An air gripper has two of these, opposite each other, and each carries a user's finger. Origin on the gripper's axis at its underside, x outward, closed position, mm.

- Slides 10 outward on two fixed pins, diameter 7.96 (8 in the middle), at y=±13, z=12.5, ending at x=37. The pins are pushed in through the jaw from outside.
- Pulled by a roller, 8 x 6, at x=5.5, z=18, on a 4 h6 x 12 axle. The roller runs in a slide 6 thick, whose slanted edge lies 7 below the roller's 45° path.
- Room: z=1 to 25, from a cover plate, which ends at x=18.75, up to the housing's flange; y=±19.8, between the plate's upturned sides (bends of 1 inside radius), but y=±7.5 inside x=8, between the housing's lugs; the other jaw's room starts at x=0.
- Finger on x=37.5: M5 at y=±6, z=6.5 and 19.5; 4 mm dowels at y=±15, z=19.5.
- Switch flag, always in front: M3 at x=23.5, z=5.2.
- Load 250 N outward, 30 below the jaw.
- At most 75 g. 2,000 a year, one shape for both sides.

At about 22 cm³ the jaw weighs 62 g in 7075-T6 and would weigh over 170 g in steel. So it is milled aluminium, hard anodised, and bought PTFE-lined bushes do the sliding.

Each pin gets a 10 mm seat, 18 deep, for two 8 mm bushes with a grease gap of 2 mm. The finger load acts 41 mm below the pins; 250 x 41 / 10 / 2 = about 510 N a bush, or 8 MPa. Beyond the seats, 8.3 mm holes let the pins through.

A nose 14.4 mm wide reaches in to the roller. Its 6.4 mm fork clears the slide by 0.2 mm a side and leaves 4 mm cheeks. Its sloped floor stays 0.5 mm from the slide's edge. The axle is pressed into a 3.97 mm seat against a shoulder, with a 2.5 mm hole behind to drive it out. Both flanks have a flag thread, because turning the jaw half round swaps front and back.

The model, in OpenSCAD:

```openscad
// Jaw. The right jaw; turned half round it is the left one.

$fn = 96;
eps = 0.01;

M3 = [3, 0.5, 2.5];
M5 = [5, 0.8, 4.2];
LEAD_IN = 0.3;
DRILL_POINT = 0.3;  // length of a 118 degree point, in diameters
TRACK_ANGLE = 45;
LENGTH = 75;
DEPTH = 42;
FLANGE_Z = 25;
// the cover plate's thickness, and how far it lies below the housing's front and back faces
SHEET = 1;
PLATE_SUNK = 0.2;
LUG_W = 16;
LUG_GAP = 15;
LUG_Y = DEPTH / 2 - PLATE_SUNK - SHEET;
DOWEL_D = 4;
DOWEL_DEEP = 6;
DOWEL_DRILLED = 7;
DOWEL_DRILL = 3.8;
PIN_D = 8;
PIN_Y = 13;
PIN_Z = 12.5;
PIN_CLEAR_D = PIN_D + 0.3;
BUSH_D = 10;
BUSH_L = 8;
GREASE_GAP = 2;  // between the two bushes of a seat
GUIDE_L = 2 * BUSH_L + GREASE_GAP;
// to cover plate and lugs, and to the flange
JAW_GAP = 0.3;
JAW_TOP_GAP = 0.5;
JAW_X = LUG_W / 2 + 0.5;  // inner face
JAW_END_X = LENGTH / 2;
JAW_W = 2 * (LUG_Y - JAW_GAP);
JAW_Z = SHEET + JAW_GAP;
JAW_TOP_Z = FLANGE_Z - JAW_TOP_GAP;
JAW_CHAMFER = 0.7;  // clears the cover plate's bends
NOSE_X = 0.5;
NOSE_W = LUG_GAP - 2 * JAW_GAP;
FORK_W = 6.4;
FORK_GAP = 0.5;
FORK_LEAD_IN = 0.5;
// the user's fingers are screwed to the outer face
FINGER_Y = 6;
FINGER_ZS = [6.5, 19.5];
FINGER_DOWEL_Y = 15;
FINGER_DEEP = 8;
FINGER_DRILLED = 10.5;
ROLLER_X = 5.5;
ROLLER_Z = 18;
AXLE_L = 12;
AXLE_SEAT_D = 3.97;
AXLE_SUNK = 1;
KNOCK_OUT_D = 2.5;
AXLE_SEAT_L = AXLE_SUNK + AXLE_L;
AXLE_REAMED = AXLE_SEAT_L - 0.5;
SLIDE_FLANK = 7;
FORK_FLOOR = ROLLER_Z - ROLLER_X - (SLIDE_FLANK + FORK_GAP) / cos(TRACK_ANGLE);  // its height over x = 0
FLAG_X = 23.5;
FLAG_Z = 5.2;
// passes under the bush seat
FLAG_DEEP = 5.3;
FLAG_DRILLED = 6.1;

// Rotations that turn +z to the outside of a face
FRONT = [90, 0, 0];
BACK = [-90, 0, 0];
LEFT = [0, -90, 0];
RIGHT = [0, 90, 0];

// A hole that runs down from z = 0 in steps of [diameter, depth], with a chamfered mouth and the drill's point.
module drilled(steps, point = true, lead_in = LEAD_IN) {
    last = steps[len(steps) - 1];
    rotate_extrude()
        polygon([
            [0, eps],
            [steps[0][0] / 2 + lead_in + (lead_in > 0 ? eps : 0), eps],
            for (i = [0 : len(steps) - 1]) each [
                [steps[i][0] / 2, i == 0 ? -lead_in : -steps[i - 1][1]],
                [steps[i][0] / 2, -steps[i][1]]
            ],
            [0, -last[1] - (point ? DRILL_POINT * last[0] : 0)]
        ]);
}

module tapped(thread, depth, drill_depth) {
    drilled([[thread[0], depth], [thread[2], drill_depth]], lead_in = 0);
}

module dowel_hole() {
    drilled([[DOWEL_D, DOWEL_DEEP], [DOWEL_DRILL, DOWEL_DRILLED]]);
}

module body() {
    translate([JAW_X, 0, 0])
        rotate([90, 0, 90])
            linear_extrude(JAW_END_X - JAW_X)
                polygon([
                    [-JAW_W / 2 + JAW_CHAMFER, JAW_Z],
                    [JAW_W / 2 - JAW_CHAMFER, JAW_Z],
                    [JAW_W / 2, JAW_Z + JAW_CHAMFER],
                    [JAW_W / 2, JAW_TOP_Z],
                    [-JAW_W / 2, JAW_TOP_Z],
                    [-JAW_W / 2, JAW_Z + JAW_CHAMFER]
                ]);
}

module nose() {
    translate([NOSE_X, -NOSE_W / 2, JAW_Z])
        cube([JAW_X - NOSE_X + eps, NOSE_W, JAW_TOP_Z - JAW_Z]);
}

module fork() {
    rotate([90, 0, 0])
        linear_extrude(FORK_W, center = true)
            polygon([[0, FORK_FLOOR], [FLANGE_Z - FORK_FLOOR, FLANGE_Z], [0, FLANGE_Z]]);

    mouth = FORK_W / 2 + FORK_LEAD_IN;
    throat = NOSE_X + FORK_LEAD_IN;
    linear_extrude(JAW_TOP_Z + eps)
        polygon([
            [NOSE_X - eps, -mouth - eps],
            [throat, -FORK_W / 2],
            [throat, FORK_W / 2],
            [NOSE_X - eps, mouth + eps]
        ]);
}

difference() {
    union() {
        body();
        nose();
    }

    // Forked nose that carries the roller between the lugs, with a lead-in for the slide
    fork();

    // Axle seat, with a shoulder in the far cheek and a hole to drive the axle out
    translate([ROLLER_X, -NOSE_W / 2, ROLLER_Z])
        rotate(FRONT)
            drilled([
                [AXLE_SEAT_D, AXLE_REAMED],
                [DOWEL_DRILL, AXLE_SEAT_L],
                [KNOCK_OUT_D, NOSE_W + eps]
            ], point = false);

    for (side = [-1, 1]) {
        // Bush seats
        translate([JAW_X, side * PIN_Y, PIN_Z])
            rotate(LEFT)
                drilled([[BUSH_D, GUIDE_L]], point = false);

        // Finger face, with the holes through which the guide pins go in
        translate([JAW_END_X, side * PIN_Y, PIN_Z])
            rotate(RIGHT)
                drilled([[PIN_CLEAR_D, JAW_END_X - JAW_X]], point = false);
        for (z = FINGER_ZS)
            translate([JAW_END_X, side * FINGER_Y, z])
                rotate(RIGHT)
                    tapped(M5, FINGER_DEEP, FINGER_DRILLED);
        translate([JAW_END_X, side * FINGER_DOWEL_Y, FINGER_ZS[1]])
            rotate(RIGHT)
                dowel_hole();

        // A flag thread in each flank
        translate([FLAG_X, side * JAW_W / 2, FLAG_Z])
            rotate(side < 0 ? FRONT : BACK)
                tapped(M3, FLAG_DEEP, FLAG_DRILLED);
    }
}
```
